This bracket turns with a robot's neck and carries its nodding head. It sits on the pan servo's horn, which has eight M2 threads on a 16 mm circle and an 8 mm pilot. The tilt axis lies 48 mm above that horn face, crossing the pan axis. The tilt servo is held from both ends, 21 mm either side of the pan axis: at one by a horn like the first, at the other by a flanged ball bearing of 10 mm outside diameter, pressed in from the inside. The head nods 30° up and 80° down. Tilt stall torque is 2.3 N m. Six a year.

One U-shaped bracket keeps both tilt supports in line and needs no joints of its own. It is laser-cut from 2 mm 5052-H32 and bent, with its legs 42 mm apart inside. The bearing seat is reamed to 9.99 mm on the mill after bending, so that it lines up with the opposite horn; a small lead-in on the inside guides the bearing.

The legs are 26 mm wide and end in a 13 mm radius round the tilt axis, so no corner stands out as the head nods. Web and horn-side leg each have eight 2.2 mm holes and an 8.2 mm centre hole.

Each leg has an 8 × 11 mm window and two 4 mm holes. Beside the window two 9 mm strips remain, 17 mm between centres: 2,300 / 17 = 135 N in each at stall, under 10 MPa. The web works harder: between the horn-side leg and the pan horn the same torque twists its 26 × 2 mm section, 3 × 2,300 / (26 × 2²) = 66 MPa in shear. 5052-H32 yields in shear at about 110 MPa, so it holds.

The part in build123d (millimetres):

```python
"""Neck bracket."""

import math
from typing import NamedTuple
from build123d import *

NECK_RISE = 48
SHEET = 2
CLEAR = {2: 2.2, 2.5: 2.7, 3: 3.2, 4: 4.3, 5: 5.3}
SEAT_LEAD_IN = 0.3


class Servo(NamedTuple):
    """Output along +z, case along +x, origin on the axis in the middle of the case."""
    nose: float  # axis to the near end
    tail: float  # axis to the far end
    width: float
    ledge: float  # middle to the faces with the case holes
    rows: tuple  # case holes, along the case
    track: float  # and across it
    horn: float
    circle: float
    pilot: float
    thread: float
    grams: float
    stall: float  # N m at the pack's 11.1 V; the motor bears a quarter of it for long
    rpm: float

    @property
    def boss(self):
        return self.ledge + BOSS

    @property
    def face(self):
        return self.boss + HORN_PROUD

    @property
    def spots(self):
        return [(x, y * self.track / 2) for x in self.rows[1:] for y in (-1, 1)]

    @property
    def socket(self):
        return (self.rows[1] + self.rows[2]) / 2

    @property
    def ring(self):
        return [polar(self.circle / 2, 45 * k) for k in range(8)]


BOSS = 2.5
HORN_PROUD = 3
SMALL = Servo(12, 39, 36, 15.5, (-2, 15, 32), 30, 22, 16, 8, 2, 72, 2.3, 50)
IDLER_SEAT = 9.99
NECK_WIDTH, NECK_WINDOW = 26, (8, 11)


def polar(radius, angle):
    return radius * math.cos(math.radians(angle)), radius * math.sin(math.radians(angle))


def contour(*circles):
    """The face inside a taut band round circles (x, y, r), taken anticlockwise; a negative r is a hollow."""
    runs = []
    for (x0, y0, r0), (x1, y1, r1) in zip(circles, circles[1:] + circles[:1]):
        way = math.atan2(y1 - y0, x1 - x0) + math.asin((r0 - r1) / math.hypot(x1 - x0, y1 - y0))
        out = Vector(math.sin(way), -math.cos(way))
        runs.append((Vector(x0, y0) + out * r0, Vector(x1, y1) + out * r1))
    edges = []
    for (a, b), (c, _) in zip(runs, runs[1:] + runs[:1]):
        edges.append(Edge.make_line(a, b))
        if (c - b).length > 1e-6:
            edges.append(Edge.make_tangent_arc(b, b - a, c))
    return Face(Wire(edges))


def strip(thickness, start, heading, *moves):
    """The edge view of bent sheet. It lies to the left of a path of lengths and (angle, inner radius) bends."""
    here, left, right = Vector(*start), [], []
    for move in moves:
        side = Vector(*polar(thickness, heading + 90))
        if isinstance(move, tuple):
            angle, radius = move
            reach = radius + thickness if angle > 0 else -radius
            centre = here + Vector(*polar(reach, heading + 90))
            for edges, r in ((right, reach), (left, reach - thickness)):
                edges.append(Edge.make_three_point_arc(*(centre + Vector(*polar(r, heading - 90 + angle * k / 2)) for k in range(3))))
            heading += angle
            here = right[-1] @ 1
        else:
            there = here + Vector(*polar(move, heading))
            right.append(Edge.make_line(here, there))
            left.append(Edge.make_line(here + side, there + side))
            here = there
    return Face(Wire([*right, Edge.make_line(right[-1] @ 1, left[-1] @ 1), *left, Edge.make_line(left[0] @ 0, right[0] @ 0)]))


def channel(low, high, depth, thickness, radius=None):
    """The edge view of a U whose web lies on y = 0, with its legs' inner faces at x = low and x = high."""
    radius = radius or thickness
    leg, bend = depth - thickness - radius, (90, radius)
    return strip(thickness, (low - thickness, depth), -90, leg, bend, high - low - 2 * radius, bend, leg)


def discs(diameter, spots, at=(0, 0)):
    return [Face(Wire.make_circle(diameter / 2, Plane((at[0] + x, at[1] + y, 0)))) for x, y in spots]


def horn_holes(servo, at=(0, 0)):
    return discs(CLEAR[servo.thread], servo.ring, at) + discs(servo.pilot + 0.2, [at])


def idler_seat(face, gauge, both=False):
    """To cut from sheet that lies over that plane: a bearing's seat with a lead-in on the plane, or on both sides of a plate that serves left and right."""
    r, c = IDLER_SEAT / 2, SEAT_LEAD_IN
    top = [(r, gauge - c), (r + c, gauge)] if both else [(r, gauge)]
    return Solid.revolve(lathe((0, 0), (r + c, 0), (r, c), *top, (0, gauge)), 360, Axis.Z).moved(face.location)


def sketch(faces, plane=Plane.XY):
    """Faces laid on a plane, to extrude or revolve."""
    return [plane * face for face in (faces if isinstance(faces, list) else [faces])]


def lathe(*points):
    """A half section of (radius, height) points, to revolve about z."""
    return Face(Wire.make_polygon([(r, 0, z) for r, z in points]))


def box_outline(x0, y0, x1, y1, r):
    return contour((x0 + r, y0 + r, r), (x1 - r, y0 + r, r), (x1 - r, y1 - r, r), (x0 + r, y1 - r, r))


UP = (0, 0, 1)
ACROSS = (0, 1, 0)
AHEAD = (1, 0, 0)


def servo_yoke(servo, rise, half, gauge, windows=()):
    """A U that is screwed to one horn by its web, and carries the next servo by horn (+x leg) and idler (-x leg)."""
    axis = (0, rise)
    with BuildPart() as yoke:
        extrude(sketch(channel(-servo.face, servo.face, rise + half + 1, gauge), Plane.XZ), half, both=True)
        extrude(sketch(contour((-half, -1, 0), (half, -1, 0), (*axis, half)), Plane.YZ), 50, both=True, mode=Mode.INTERSECT)
        extrude(sketch(horn_holes(servo, axis), Plane.YZ.offset(servo.face)), gauge, AHEAD, mode=Mode.SUBTRACT)
        add(idler_seat(Plane((-servo.face, 0, rise), ACROSS, (-1, 0, 0)), gauge), mode=Mode.SUBTRACT)
        extrude(horn_holes(servo), gauge, UP, mode=Mode.SUBTRACT)
        if windows:
            extrude(sketch(windows, Plane.YZ), 50, both=True, mode=Mode.SUBTRACT)
    return yoke.part


wide, high = NECK_WINDOW

result = servo_yoke(SMALL, NECK_RISE, NECK_WIDTH / 2, SHEET, [box_outline(-wide / 2, 21, wide / 2, 21 + high, 1.5), *discs(4, [(-6, 13), (6, 13)])])
```
